- Part under a drone motor that carries the saddle and rubber grommet gripping its three leads.
- Datum: motor axis, x toward the lead exit, z = 0 at the arm's face. Nothing may stand below z = 0.
- It hangs from two ribs whose undersides are at z 2, with M2 threads at 58 mm radius, ±22.5°.
- The saddle stands on it from x 66.5 to 74.5 and is 36 mm wide. Its M2 threads are at x 70.5, y ±15, reached from below.
- The grommet presses on it between the saddle's legs, over a width of 24 mm.
- Lead pull: up to 85 N on each of three leads, outward.
- Room: within 90 mm of the axis.
- Outdoors, in rain and crop spray. Yearly need: 1,500.

Only 2 mm lies between the ribs and the arm, so the part is a flat 2 mm plate, and all four screws are countersunk from below. The sinks are 4.6 mm across and about 1.1 mm deep, which leaves 0.9 mm of straight hole under each head.

A flat outline needs no tooling when laser cut. I choose 5052-H32, which resists wet weather, and anodise it after countersinking.

The plate is 54 mm wide at the ribs and tapers to 40 mm beyond the saddle, which it supports over its full footprint. Its far corner reaches 79 mm from the axis. The corners are rounded by 3 mm.

A full pull of 3 × 85 = 255 N puts 128 N on each rib screw, about 62 MPa of shear on an M2's stress area of 2.07 mm².

The model, in FreeCAD:

```python
"""Lead clamp."""

import FreeCAD as App
import Part
from FreeCAD import Vector
import math

CLAMP_T, CLAMP_X, CLAMP_W, CLAMP_CORNER, CLAMP_SCREW_R = 2, 49, 54, 3, 58
SADDLE_X = 66.5
SADDLE_L = 8
SADDLE_W = 36
SADDLE_SCREW_Y = 15
RIBS = 16
RIB_PITCH = 360 / RIBS
EDGE = 0.3
M2 = dict(d=2, pitch=0.4, length=5, head=4.48, key=1.3, socket=0.88, clear=2.4, sink=4.6)  # ISO 10642


def polar(r, angle, z=0):
    return Vector(r * math.cos(math.radians(angle)), r * math.sin(math.radians(angle)), z)


def countersunk_hole(screw, depth):
    """A clearance hole going down from z = 0, sunk at 90 degrees for the screw's head."""
    clear, sink = screw["clear"] / 2, screw["sink"] / 2
    shank = Part.makeCylinder(clear, depth + clear - sink, Vector(0, 0, -depth))
    head = Part.makeCone(clear, sink + EDGE, sink + EDGE - clear, Vector(0, 0, clear - sink))
    return shank.fuse(head)


def clamp_screw_places():
    return [polar(CLAMP_SCREW_R, side * RIB_PITCH) for side in (-1, 1)]


def saddle_screw_places():
    return [Vector(SADDLE_X + SADDLE_L / 2, side * SADDLE_SCREW_Y, 0) for side in (-1, 1)]


half = [(CLAMP_X, CLAMP_W / 2), (CLAMP_SCREW_R, CLAMP_W / 2), (SADDLE_X + SADDLE_L + CLAMP_T, SADDLE_W / 2 + CLAMP_T)]
points = [Vector(x, -y, 0) for x, y in half] + [Vector(x, y, 0) for x, y in half[::-1]]
outline = Part.Face(Part.makePolygon(points + points[:1]))
clamp = outline.extrude(Vector(0, 0, CLAMP_T))
corners = [e for e in clamp.Edges if e.BoundBox.ZLength > CLAMP_T / 2]
clamp = clamp.makeFillet(CLAMP_CORNER, corners)

hole = countersunk_hole(M2, CLAMP_T)
flip = App.Rotation(Vector(1, 0, 0), 180)
for place in clamp_screw_places() + saddle_screw_places():
    clamp = clamp.cut(hole.transformed(App.Placement(place, flip).toMatrix()))

result = clamp.removeSplitter()
Part.show(result)
```
